Two parallel arms turn a grapple jaw about its pivot and pass the cylinder's push both to the jaw and to a link that drives the opposite jaw. With the pivot as datum and 0° along the tines, each arm joins a 180 mm hub at the pivot and a 168 mm cross tube 250 mm out at 0°, and carries 80 mm pins for the cylinder at 280 mm and 135° and for the link at 205 mm and −82°. Over both arms the cylinder pushes with 669 kN and the link with up to 1,030 kN; the arms' inner faces are 138 mm apart, with a 100 mm wide tine between them on the tube, and 240 arms are needed a year.

One plate has to join four round members, so I cut it from 40 mm S355 by plasma. The link pin carries the most, with 515 kN in each arm. A lobe of 78 mm radius leaves 38 mm on each side of the hole: 515,000 / (2 × 38 × 40) = 169 MPa. The cylinder's pin gets the same lobe.

Hollow curves of 500 and 110 mm radius join the lobes to a ring of 110 mm radius round the tube. At least 60 mm of plate is left round the hub.

The torch-cut holes for hub and tube are 1.6 mm larger than what they take, and set off by 0.7 mm, so that both lie against one side. The hub's hole is bevelled 15 mm from both faces for a deep weld. At the tube, fillets do: the inner one has 19 mm beside the tine, and the outer face is free for a heavier one.

The 80 mm holes are finished in line after welding.

The part in build123d (millimetres):

```python
"""Narrow jaw arm."""

import math
from build123d import *

def polar(length, angle, start=(0, 0)):
    return (start[0] + length * math.cos(math.radians(angle)), start[1] + length * math.sin(math.radians(angle)))


def bearing(a, b):
    return math.degrees(math.atan2(b[1] - a[1], b[0] - a[0]))


def tangent(a, b):
    """Heading and ends of the straight from circle a to circle b, each (x, y, r), anticlockwise round a plate; r < 0 is hollow."""
    heading = bearing(a, b) - math.degrees(math.asin((b[2] - a[2]) / math.dist(a[:2], b[:2])))
    return heading, polar(a[2], heading - 90, a), polar(b[2], heading - 90, b)


def outline(*steps):
    """A face through points; a pair of points is an arc through the first to the second."""
    with BuildSketch() as shape:
        with BuildLine():
            here = steps[0]
            for step in (*steps[1:], steps[0]):
                arc = isinstance(step[0], tuple)
                end = step[1] if arc else step
                if arc:
                    ThreePointArc(here, *step)
                elif math.dist(here, end) > 1e-6:
                    Line(here, end)
                here = end
        make_face()
    face = shape.face()
    return face if face.normal_at().Z > 0 else -face


def belt(circles):
    """The face inside a belt round circles (x, y, r); r = 0 is a sharp corner."""
    runs = [tangent(a, b) for a, b in zip(circles, [*circles[1:], circles[0]])]
    steps = [runs[-1][2]]
    for circle, before, after in zip(circles, [runs[-1], *runs], runs):
        turn = (after[0] - before[0]) % 360 - 360 * (circle[2] < 0)
        if circle[2]:
            steps.append((polar(circle[2], before[0] + turn / 2 - 90, circle), after[1]))
        steps.append(after[2])
    return outline(*steps)


FIT_UP = 0.1  # root gap of welds
BORE_D = 80
TUBE_AT = 250
TUBE_D = 168
HUB_D = 180
ARM_T = 40
ARM_RING_R = 110
LOBE_R = 78
ARM_HOLE_PLAY = 1.6  # hub and tube lie against one side of their torch-cut holes
ARM_HOLE_Y, HUB_HOLE_D, HUB_BEVEL = ARM_HOLE_PLAY / 2 - FIT_UP, HUB_D + ARM_HOLE_PLAY, 15  # the hub is welded in through bevels from both faces, and bears the arm's bending with it
TUBE_HOLE_D = TUBE_D + ARM_HOLE_PLAY
NARROW_BEVELS = [HUB_HOLE_D]
LINK_LEVER, NARROW_LINK_ANGLE = 205, -82
ROD_LEVER, ROD_ANGLE = 280, 135  # with the jaws closed the rod's pin stands clear of the side plates, and can be drawn
NARROW_LINK_EYE = polar(LINK_LEVER, NARROW_LINK_ANGLE)
ROD_EYE = polar(ROD_LEVER, ROD_ANGLE)
NARROW_ARM = [(TUBE_AT, 0, ARM_RING_R), (170, 665, -500), (*ROD_EYE, LOBE_R), (*NARROW_LINK_EYE, LOBE_R), (215, -255, -110)]
shape = NARROW_ARM
eyes = [NARROW_LINK_EYE, ROD_EYE]
bevelled = NARROW_BEVELS

with BuildPart() as arm:
    with BuildSketch():
        add(belt(shape))
        for x, diameter in ((0, HUB_HOLE_D), (TUBE_AT, TUBE_HOLE_D)):
            with Locations((x, ARM_HOLE_Y)):
                Circle(diameter / 2, mode=Mode.SUBTRACT)
        with Locations(*eyes):
            Circle(BORE_D / 2, mode=Mode.SUBTRACT)
    extrude(amount=ARM_T)
    chamfer(arm.edges().filter_by(GeomType.CIRCLE).filter_by(lambda e: 2 * e.radius in bevelled), HUB_BEVEL)

result = arm.part
```
